Each side of a robot's white body has an arched opening beside the drive wheel. Please design the blue panel that closes it; left and right should be the same piece. 200 a year.

Datum: the robot's centre line and the floor. Half the opening's width is 100 mm up to a height of 130, 93 at 220, 78 at 308, 55 at 390 and 30 at 440; it closes at 456. At its edge the body's outer face is 268 mm from the centre line at height 100, 260 at 211 and 245 at the top. The body ends 50 mm above the floor.

The wheel is 170 mm in diameter, and its outer face is 220 mm out. Two brackets will be bonded to the panel's inside, at foot and tip, and no screw may show. Shoes and mops knock it with 50 N.

This is a smooth, open skin with nothing on it but its outline, so I form it in ABS with a 4 mm wall over a simple tool, trim it all round on a router and paint it blue.

The outline follows the opening with a 1 mm gap, which hides small errors of trimming, and the foot is cut level with the body at 50 mm.

The panel bulges. At 100 mm height its middle stands 302 mm out, while its edges lie within about 2 mm of the body's face, so it looks flush where the two meet. That is some 34 mm of crown across 198 mm, which makes the sheet much stiffer against a knock than a flat one. The wheel is far enough inside not to matter.

The bulge is the same fore and aft, so one tool and one part number serve both sides. There are no holes: the inside is left smooth for the bonded brackets.

CAD program (CadQuery, mm):

```python
"""Side panel."""

import cadquery as cq

HEM = 50
WALL = 4
SEAM = 1
ARCH = [(100, 30), (100, 130), (93, 220), (78, 308), (55, 390), (30, 440), (0, 456)]  # half of the side opening: y, z
PANEL_ROWS = [(15, 284, 245), (50, 293, 253), (100, 302, 260), (150, 302, 258), (211, 291, 248), (284, 273, 235), (360, 257, 224),
              (430, 247, 218), (490, 241, 213)]  # height, x in the middle, x at PANEL_Y
PANEL_Y = 110


def lofted(spot, wall, count, across):
    """A solid through count sections of the surface spot(t, u), t from 0 to 1 and u from -1 to 1, taken wall inside it."""
    wires = []
    for i in range(count):
        t, points = i / (count - 1), []
        for k in range(across):
            u = 2 * k / (across - 1) - 1
            outward = (spot(t, u + 0.005) - spot(t, u - 0.005)).cross(spot(min(t + 0.002, 1), u) - spot(max(t - 0.002, 0), u)).normalized()
            points.append(spot(t, u) - outward * wall)
        if i in (0, count - 1):  # the end sections stay flat
            first, middle, last = points[0], points[across // 2], points[-1]
            normal = (middle - first).cross(last - first).normalized()
            points = [p - normal * (p - first).dot(normal) for p in points]
        wires.append(cq.Wire.assembleEdges([
            cq.Edge.makeSpline(points, parameters=list(range(across))),
            cq.Edge.makeLine(points[-1], points[0]),
        ]))
    return cq.Solid.makeLoft(wires)


panel_row = cq.Edge.makeSpline([cq.Vector(middle, edge, z) for z, middle, edge in PANEL_ROWS])


def panel_spot(t, u):
    middle, edge, z = panel_row.positionAt(t).toTuple()
    y = 1.2 * PANEL_Y * u
    return cq.Vector(middle - (middle - edge) * (y / PANEL_Y) ** 2, y, z)


def panel_skin(wall=0):
    """The bulge of the side panel on +x."""
    return lofted(panel_spot, wall, 20, 11)


def arch_outline(less=0):
    """Points (y, z) along the side opening seen along x, less a gap all round."""
    curve = cq.Edge.makeSpline([cq.Vector(0, y, z) for y, z in ARCH] + [cq.Vector(0, -y, z) for y, z in ARCH[-2::-1]])
    points = [curve.positionAt(k / 60) + curve.tangentAt(k / 60).cross(cq.Vector(-1, 0, 0)) * less for k in range(61)]
    return [(p.y, p.z) for p in points]


panel = (
    cq.Workplane("YZ", origin=(200, 0, 0))
    .spline(arch_outline(SEAM))
    .close()
    .extrude(150)
    .cut(cq.Workplane("XY").box(400, 400, HEM, centered=(False, True, False)))
    .intersect(cq.Workplane(obj=panel_skin()))
    .cut(cq.Workplane(obj=panel_skin(WALL)))
)

result = panel
```
